The battery's lead is soldered straight into the robot's power board, and someone tugs at its plug at every battery change. I want a small holder that takes those tugs, so that the solder joints never bend.

The datum is the centre of the board's corner hole, which takes an M2.5 screw into a standoff. Seen from above, the long edge of the board runs 5 mm below the hole. Two AWG12 silicone wires rise from pads at (9.5, 1) and (16.7, 1) mm. The board is 1.6 mm thick. Hold the wires about 15 mm above it, with an ordinary cable tie. Reckon with 10 N sideways at the tie. The holder must not turn about its screw, and it has to be electrically insulating. 100 a year.

The corner screw is the only fixing on offer, so the foot is an eye under that screw, 6 mm wide and 3 mm thick. One screw alone would let it swing. A lip 1.6 mm thick therefore runs down along the board's edge with 0.05 mm of play.

From the foot a 3 mm wall runs along the edge and rises to 20 mm beside the pads. Its face stands 4.7 mm from the line of the wires, clear of the solder. The upright is 9 mm wide, and a bar 11 mm wide at the top keeps the tie from slipping off.

The 2.9 mm screw hole leaves 3.1 mm of the foot's width. A pull of 10 N at 15 mm bends it there with at most 10 x 13.5 / (3.1 x 3² / 6) = 29 MPa, under two thirds of what printed nylon bears. PA12 insulates, and at 100 a year this cranked shape is cheapest sintered.

The part in FreeCAD (millimetres):

```python
"""Battery lead stay. Under a corner screw of the power board; its lip lies along the board's edge, so that it can't turn."""

import FreeCAD as App
import Part
from FreeCAD import Vector

CLEAR = {1.6: 1.8, 2.5: 2.9, 2.9: 3.4, 3: 3.4}  # ISO 273 medium
BOARD_T = 1.6
RELIEF_W = 6
RELIEF_T = 1.6
FIT = 0.05
MAIN_BOARD = (92, 56)
MAIN_HOLES = [(s * x, y) for x, y in ((41, -23), (41, 23)) for s in (-1, 1)]
LEAD_PADS = [(-31.5 + 7.2 * k, -22) for k in (0, 1)]
STAY_T, STAY_W, STAY_H, STAY_TIE, STAY_OFF = 3, 9, 20, 15, 4.7  # the battery lead is tied to a stay, so far over the board and beside its pads
STAY_LEAD = (Vector(*LEAD_PADS[0]) + Vector(*LEAD_PADS[1])) * 0.5 - Vector(*MAIN_HOLES[0])


def block(x0, x1, y0, y1, z0, z1):
    return Part.makeBox(x1 - x0, y1 - y0, z1 - z0, Vector(x0, y0, z0))


def eye_and_arm(radius, length):
    """The foot's outline: round about the screw, and square at length below it."""
    right, left = Vector(radius, 0, 0), Vector(-radius, 0, 0)
    arc = Part.Arc(right, Vector(0, radius, 0), left).toShape()
    arm = Part.makePolygon([left, Vector(-radius, -length, 0), Vector(radius, -length, 0), right])
    return Part.Face(Part.Wire([arc] + arm.Edges))


x, face, edge = STAY_LEAD.x, STAY_LEAD.y - STAY_OFF, -MAIN_BOARD[1] / 2 - MAIN_HOLES[0][1] - FIT

outline = [(-RELIEF_W / 2, 0), (x + STAY_W / 2, 0), (x + STAY_W / 2, STAY_H), (x - STAY_W / 2, STAY_H), (x - STAY_W / 2, STAY_TIE - 3), (-RELIEF_W / 2, STAY_T)]
points = [Vector(px, face, pz) for px, pz in outline]
stay = Part.Face(Part.makePolygon(points + points[:1])).extrude(Vector(0, -STAY_T, 0))
head = block(x - STAY_W / 2 - 1, x + STAY_W / 2 + 1, face - STAY_T, face, STAY_H - RELIEF_T, STAY_H)  # keeps the tie on

foot = eye_and_arm(RELIEF_W / 2, STAY_T - face).extrude(Vector(0, 0, STAY_T))
foot = foot.cut(Part.makeCylinder(CLEAR[2.5] / 2, STAY_T))

lip = block(-RELIEF_W / 2, x + STAY_W / 2, edge - RELIEF_T, edge, -BOARD_T, STAY_T)

result = stay.multiFuse([head, foot, lip]).removeSplitter()
Part.show(result)
```
